In our rotary platform a turning 304L flange hangs in a thin ball bearing. This part clamps the bearing's inner ring to the flange and carries the worm wheel. Heights are from that ring's top face.

- The inner ring runs from 160 to 165.6 mm in diameter. The fixed outer ring begins at 170.4 mm.
- The flange's shoulder lies at −0.2 mm, round a neck of 141.96 mm. It has room for blind threads 6 mm deep.
- The wheel's flat web rests on this part. Its eight M4 screws pass through to the shoulder, on 151 mm. With the wheel off, the bearing must stay clamped.
- A fixed wall outside rises to 3 mm. Over it, the wheel holds a 2 mm rubber cord in a groove 1.25 mm deep, to be squeezed about 12%.

The load is 3.9 kN downward. The platform is baked at 150 °C. Quantity: 60 a year.

The rubber cord sets the thickness. Squeezed 12% it is 1.75 mm high, and 1.25 mm of that lies in the groove. The web must therefore run 0.5 mm above the wall, which makes this ring 3 + 0.5 = 3.5 mm thick.

At 165 mm across, it covers 2.5 mm of the inner ring all round and stays clear of the fixed outer one. It rests on the bearing and not on the shoulder, so its screws really clamp.

Eight M3 screws of its own sit midway between the wheel's eight clearance holes, so the wheel comes off alone. They are countersunk, because the web needs a flat seat. Their heads also centre the ring, so its 142.2 mm bore can be loose on the neck. All sixteen screws share the load, at 3.9 / 16 = 0.24 kN each before prying.

It is turned from 304 tube, which grows with the flange in a bake. Both faces are made parallel, since the wheel runs as true as they are.

The part in CadQuery (millimetres):

```python
"""Inner retainer. It clamps the inner ring, clocked true on the rotor, so that the wheel comes off with the bearing left tight."""

import cadquery as cq

CF100_BOLTS = 16
INNER_RETAINER_SCREW = 3  # thread diameter
WHEEL_SCREW = 4  # thread diameter
CLEAR = {2: 2.4, 2.5: 2.9, 3: 3.4, 4: 4.5, 8: 8.4}
SUNK_HEAD = 2.24  # ISO 10642, times the thread diameter
FREE_PLAY = 0.2  # where countersunk screws centre a ring
BOLT_STEP = 360 / CF100_BOLTS
NECK_D = 142
INNER_SHOULDER_D = 165
INNER_RETAINER_T = 3.5
WHEEL_CIRCLE = 151
WHEEL_SCREWS = 8
WHEEL_SCREW_ANGLE = BOLT_STEP / 2

result = (
    cq.Workplane("XY")
    .circle(INNER_SHOULDER_D / 2)
    .circle((NECK_D + FREE_PLAY) / 2)
    .extrude(INNER_RETAINER_T)
    .faces(">Z")
    .workplane(origin=(0, 0, 0))
    .polarArray(WHEEL_CIRCLE / 2, WHEEL_SCREW_ANGLE, 360, WHEEL_SCREWS)
    .hole(CLEAR[WHEEL_SCREW])
    .faces(">Z")
    .workplane(origin=(0, 0, 0))
    .polarArray(WHEEL_CIRCLE / 2, -WHEEL_SCREW_ANGLE, 360, WHEEL_SCREWS)
    .cskHole(CLEAR[INNER_RETAINER_SCREW], SUNK_HEAD * INNER_RETAINER_SCREW, 90)
)
```
